- Job: guide heat-seal cover tape, 13.3 mm wide, down onto a carrier tape just before two hot blades seal it. The tape comes from above and leaves level, turning through about 90 degrees.
- Datum: the middle of the cover tape, on the part's axis.
- Support: an upright aluminium plate, 12 mm thick, its front face 28 mm behind the datum. It may be drilled, and its back can be reached.
- The tape's position across the carrier must be adjustable by at least 0.5 mm each way, and then stay put.
- Below: the walls beside the carrier tape stand 3.2 mm under the axis.
- Beside: a hot hood comes down 3 mm from the axis, to 1.8 mm above it.
- Load: tape pull up to 1.9 N, in steps of 8 mm, 150 a minute.
- Clean, dry hall; 40 a year.

The tape must be held sideways, yet moved across the carrier for setting. A groove does the first and a thread the second.

The groove is 13.4 mm wide, so the tape has 0.05 mm a side. Its floor is 4.4 mm across, between 6 mm shoulders, which clear the walls below by 0.2 mm. The rear end is threaded M4 over 20 mm. It screws through the plate and leaves room for a lock nut behind; one turn shifts the tape 0.7 mm. The thread runs on 2 mm in front of the plate, so the pin can also go further in.

No tool can turn a pin that is round all along, or hold it while the lock nut is tightened, so it may turn with the nut and lose its setting. The rear end therefore has a screwdriver slot, 0.6 mm wide and 1.4 mm deep. This end stands 6 mm behind the plate and the M4 nut takes 3.2 mm of that, so the slot ends 1.4 mm clear of the nut, and still 0.9 mm with the pin set 0.5 mm forward.

The tape's pull round 90 degrees gives 1.9 x 1.41 = 2.7 N. At the 3 mm neck beside the thread, 26 mm away, that is 70 N mm / 2.65 mm³ = 26 MPa, little for 304 stainless.

The pin is turned from drawn bar, and its slot is sawn. The groove is plunged and polished, because the tape slides on it.

CAD program (OpenSCAD, mm):

```openscad
// Lay pin. Its groove lays the cover tape on the carrier; it is screwed in or out to set the tape across the carrier. Z runs toward the operator from the groove's middle.

$fn = 96;

COVER_TAPE_W = 13.3;
MAST_Y = [28, 40];
TAPE_PIN_D = 4;
LAY_GAP = COVER_TAPE_W + 0.1;
SLOT_W = 0.6;
SLOT_DEPTH = 1.4;

near = -LAY_GAP / 2;
far = LAY_GAP / 2;
rear = -MAST_Y[1] - 6;

// A closed section of [diameter, z] corners, revolved about Z.
module turned(corners) {
    rotate_extrude()
        polygon([for (c = corners) [c[0] / 2, c[1]]]);
}

// A turned piece along Z from start through [diameter, to z] steps, with a lead-in at both ends.
module stepped(start, steps, lead = 0.3) {
    n = len(steps) - 1;
    first = steps[0][0];
    last = steps[n][0];
    end = steps[n][1];
    turned([
        [0, start],
        [first - 2 * lead, start],
        for (i = [0:n]) each [
            [steps[i][0], i == 0 ? start + lead : steps[i - 1][1]],
            [steps[i][0], i == n ? end - lead : steps[i][1]]
        ],
        [last - 2 * lead, end],
        [0, end]
    ]);
}

difference() {
    stepped(rear, [
        [TAPE_PIN_D, 2 - MAST_Y[0]],
        [3, 3.5 - MAST_Y[0]],
        [6, near],
        [TAPE_PIN_D + 0.4, far],
        [6, far + 4]
    ]);
    // A screwdriver turns the pin here, and holds it while the lock nut is tightened.
    translate([-TAPE_PIN_D, -SLOT_W / 2, rear - 1])
        cube([2 * TAPE_PIN_D, SLOT_W, SLOT_DEPTH + 1]);
}
```
